The last gear of a pad drive must slow a 10-tooth pinion by 5.6 to 1 and pass up to 2.4 N m, in both directions, to its shaft. The pinion has module 0.8, a 20° pressure angle and a profile shift of +0.42; its axis is 26.4 mm away. The shaft is 7.98 mm across with one flat 3.2 mm from its axis. Heights count from the ledge at which this flat begins: a clip sits at 6.15 mm, and the pinion's teeth run from -0.5 to 11 mm. The round room in the case is at least 46.4 mm across. The robot hangs on glass by suction, so grams count. The mesh is greased, and 120,000 gears are needed a year.

Ratio and pinion give 56 teeth. Their shift is -0.42, which cancels the pinion's and keeps the standard centre distance of 26.4 mm.

At 2.4 N m the teeth carry 107 N. Over a 6 mm face that is some 55 MPa at the root, too much for a plastic that must last, so the gear is pressed from steel powder, sintered and hardened. The press forms teeth, bore and flat in one stroke.

Hub and rim keep the full 6 mm, but between them only a 2.5 mm web is left, with six 7 mm holes. That saves about 23 g a gear. The recess is on one side only, so simple stepped punches form it. Under the tooth roots the rim is still 3.5 mm thick.

The bore clears the shaft by about 0.1 mm and has a lead-in at each end.

The model, in CadQuery:

```python
"""Output gear. The shaft's ledge, from which the brief counts heights, lies at Z = 23; Z points toward the clip."""

from math import acos, cos, hypot, pi, radians, sin, sqrt, tan
import cadquery as cq

LEAD_IN, LAND = 0.4, 0.15  # chamfer at a seat's mouth, and the flat that ends it in a sintered piece
SPUR_M = 0.8
GEAR_TEETH = 56
SHIFT = 0.42
SPUR_ADDENDUM = 0.9
BACKLASH = 0.16
ROOT_FILLET = 0.35
PRESSURE_ANGLE = 20
IDLER_ANGLE = 140
GEAR_Z, GEAR_W, GEAR_WEB, GEAR_POCKET, GEAR_HOLES, GEAR_HOLE_D = 23.0, 6.0, 2.5, (7.0, 17.5), 6, 7.0
COLLAR_D = 8.0
GEAR_FLAT = 3.2


def sintered_bore(outline, z0, z1):
    """A bore with a lead-in at each end; outline(z, grown) gives its section."""
    bore = outline(z0, 0).extrude(z1 - z0)
    lead_in = outline(z0, LEAD_IN + LAND).extrude(LEAD_IN, taper=45)
    return bore.union(lead_in).union(lead_in.mirror("XY", (0, 0, (z0 + z1) / 2)))


def flatted(z, d, flat):
    """A circle with a flat on its +X side."""
    y = sqrt((d / 2) ** 2 - flat**2)
    return (
        cq.Workplane("XY", origin=(0, 0, z))
        .moveTo(flat, -y)
        .lineTo(flat, y)
        .threePointArc((-d / 2, 0), (flat, -y))
        .close()
    )


def gear(module, teeth, shift, phase, addendum=SPUR_ADDENDUM):
    """Involute teeth; one of them points at the angle phase."""
    alpha, pitch = radians(PRESSURE_ANGLE), module * teeth / 2
    base, tip, root = pitch * cos(alpha), pitch + module * (addendum + shift), pitch - module * (1.25 - shift)
    middle = (root + tip) / 2

    def involute(a):
        return tan(a) - a

    def half(r):
        at_pitch = (pi / 2 + 2 * shift * tan(alpha)) / teeth - BACKLASH / 4 / pitch
        return at_pitch + involute(alpha) - involute(acos(min(base / r, 1)))

    def spot(k, r, side):
        angle = radians(phase) + 2 * pi * k / teeth + side * half(r)
        return r * cos(angle), r * sin(angle)

    outline = cq.Workplane("XY", origin=(0, 0, GEAR_Z)).moveTo(*spot(0, root, -1))
    for k in range(teeth):
        if k > 0:
            outline = outline.lineTo(*spot(k, root, -1))
        outline = (
            outline.threePointArc(spot(k, middle, -1), spot(k, tip, -1))
            .lineTo(*spot(k, tip, 1))
            .threePointArc(spot(k, middle, 1), spot(k, root, 1))
        )
    wire = outline.close().val()
    roots = [v for v in wire.Vertices() if hypot(v.X, v.Y) < root + 0.001]
    return cq.Workplane("XY").add(wire.fillet2D(ROOT_FILLET * module, roots)).toPending()


def gear_bore(z, grown=0.0):
    return flatted(z, COLLAR_D + 0.1 + 2 * grown, GEAR_FLAT + 0.05 + grown)


top = GEAR_Z + GEAR_W
teeth = gear(SPUR_M, GEAR_TEETH, -SHIFT, IDLER_ANGLE + 180 / GEAR_TEETH).extrude(GEAR_W)
pocket = (
    cq.Workplane("XY", origin=(0, 0, GEAR_Z))
    .circle(GEAR_POCKET[1])
    .circle(GEAR_POCKET[0])
    .extrude(GEAR_W - GEAR_WEB)
)
holes = (
    cq.Workplane("XY", origin=(0, 0, GEAR_Z))
    .polarArray(sum(GEAR_POCKET) / 2, 0, 360, GEAR_HOLES)
    .circle(GEAR_HOLE_D / 2)
    .extrude(GEAR_W)
)

result = teeth.cut(pocket).cut(holes).cut(sintered_bore(gear_bore, GEAR_Z, top))
```
